Two ball nuts on a 25 mm shaft are held apart by this part, whose thickness sets their preload to within a few micrometres and which carries up to 9.8 kN of thrust from one to the other. The nuts' end faces stand 4 mm apart, each with a 36 mm recess 0.75 mm deep around a ball track of 28.7 mm root diameter; a key 5 mm wide crosses the gap with its underside 16.7 mm from the axis, and a 40 mm housing bore surrounds everything. A fitter must be able to change the spacing with both nuts still on the shaft, after drawing the key and opening the gap by 2.5 mm; 1,000 screws are built a year.

To leave the shaft sideways the ring has to be split, so each piece is a half, with 0.2 mm between the two. It is turned from C45 tube, milled to a half and notched, and the pair is ground together so that both halves have the same thickness.

The thickness is 5.5 mm over the spigots, which fits through the opened 6.5 mm gap. The 35.9 mm spigots centre in the recesses. The rim between them is 3.6 mm wide and stays 0.2 mm off each nut, so only the ground end faces bear. They offer about 360 mm², or 27 MPa at 9.8 kN.

The 28 mm bore passes over the shaft. Together the halves form a notch 5.2 mm wide, whose floor lies 0.1 mm under the key, so the key never rests on the ring. A 2 mm hole in the rim takes a pin for turning the half into line or lifting it out.

CAD program (build123d, mm):

```python
"""Spacer. One half of the ring; the key lies at its +X end."""

from build123d import *

FINE_EDGE = 0.2
NUT_GAP = 4
SPACER_D, SPACER_RIM_W, SPACER_HOLE_D, SPACER_HOLE_DEPTH, SPACER_HOLE_ANGLE = 39.6, NUT_GAP - 0.4, 2, 4, -45
RECESS_D, RECESS_DEPTH = 36, 0.75  # in each nut's face: it centres the halves and shuts them in
SPACER_T, SPIGOT_D = NUT_GAP + 2 * RECESS_DEPTH, RECESS_D - 0.1
SPACER_BORE_D, SEAM = 28, 0.2  # the halves meet under the key and opposite it
KEY_L, KEY_W, KEY_H, KEY_FLOOR, KEY_ANGLE = 20, 5, 3, 16.7, 60  # sizes of DIN 6885-3 A
NOTCH_W, NOTCH_FLOOR = KEY_W + 0.2, KEY_FLOOR - 0.1
STANDING = (Align.CENTER, Align.CENTER, Align.MIN)


def radial(r, angle, z):
    """A place whose Z points away from the axis."""
    return Rot(Z=angle) * Pos(r, 0, z) * Rot(Y=90)


with BuildPart() as spacer:
    Cylinder(SPIGOT_D / 2, SPACER_T)
    chamfer(spacer.edges().filter_by(GeomType.CIRCLE), FINE_EDGE)
    Cylinder(SPACER_D / 2, SPACER_RIM_W)
    Hole(SPACER_BORE_D / 2)
    with Locations(radial(NOTCH_FLOOR, 0, 0)):
        Box(KEY_L, NOTCH_W, 2 * KEY_H, align=STANDING, mode=Mode.SUBTRACT)
    split(bisect_by=Plane.ZX.offset(SEAM / 2))
    # Hole for a pin that turns the notch into line, or lifts the half out
    with Locations(radial(SPACER_D / 2, KEY_ANGLE - SPACER_HOLE_ANGLE, 0)):
        Hole(SPACER_HOLE_D / 2, SPACER_HOLE_DEPTH)

result = spacer.part
```
